- This piece stiffens the lower edge of a sheet guard that covers the track rollers of a 1:14 excavator.
- The guard is 1.5 mm stainless sheet. Heights are from the ground; its lower edge is at 8 mm.
- It has 11 windows at 31 mm pitch. Each has a flat lower rim 9 mm long at 14 mm height. From there its sides spread by 8 mm for every 13 mm of rise, up to 27 mm.
- Slots 0.8 mm wide cut right through the band under windows 2, 4, 6, 8 and 10.
- Screw heads of 3.8 mm sit midway between windows, at 27.5 mm height.
- Moving track shoes reach up to 7.4 mm, and stand out 8.5 mm beyond the guard's outer face.
- Stones and wet soil strike it.
- 400 a year.

The slots leave the guard's lower band in separate lengths, so something has to bridge them. One continuous rib does so, following the lower rims of all 11 windows in a zigzag about 335 mm long.

It is laser-cut from 1.5 mm stainless 304, the guard's own material, which resists wet soil and welds to it. A cut profile needs no tooling and no bending.

The rib is 2 mm wide and lies just outside the window openings, so it does not narrow them. Its lowest edge is at 12 mm, 4.6 mm above the shoes. Between windows it runs level at 24.3 mm, which leaves 1.3 mm under the screw heads. At 1.5 mm thick it stays well inside the shoes' outer edge.

CAD program (FreeCAD, mm):

```python
"""Guard rib."""

import math

import FreeCAD as App
import Part
from FreeCAD import Vector


def polar(r, angle, about=(0, 0)):
    return about[0] + r * math.cos(math.radians(angle)), about[1] + r * math.sin(math.radians(angle))


def heading(a, b):
    return math.degrees(math.atan2(b[1] - a[1], b[0] - a[0]))


PIN_Z = 8
RAIL_R = 4
ROLLER_R = 9.5
ROLLERS = [(-159 + 31 * k, PIN_Z + RAIL_R + ROLLER_R) for k in range(11)]
GUARD_T = 1.5


def strip(path, t):
    """The section of a bent sheet: it lies left of the path."""
    far = []
    for k, p in enumerate(path):
        before = heading(path[k - 1], p) if k else heading(p, path[1])
        turn = (heading(p, path[k + 1]) - before + 180) % 360 - 180 if k < len(path) - 1 else 0
        far.append(polar(t / math.cos(math.radians(turn / 2)), before + turn / 2 + 90, p))
    return path + far[::-1]


def side(points, y0, y1):
    """Extrudes an outline in (x, z)."""
    corners = [Vector(x, y0, z) for x, z in points]
    face = Part.Face(Part.makePolygon(corners + corners[:1]))
    return face.extrude(Vector(0, y1 - y0, 0))


def make_guard_rib():
    path = [(x + u, z) for x, _ in reversed(ROLLERS) for u, z in ((10.8, 24.3), (4.5, 14), (-4.5, 14), (-10.8, 24.3))]
    return side(strip(path, 2), -GUARD_T / 2, GUARD_T / 2)


result = make_guard_rib()
Part.show(result)
```
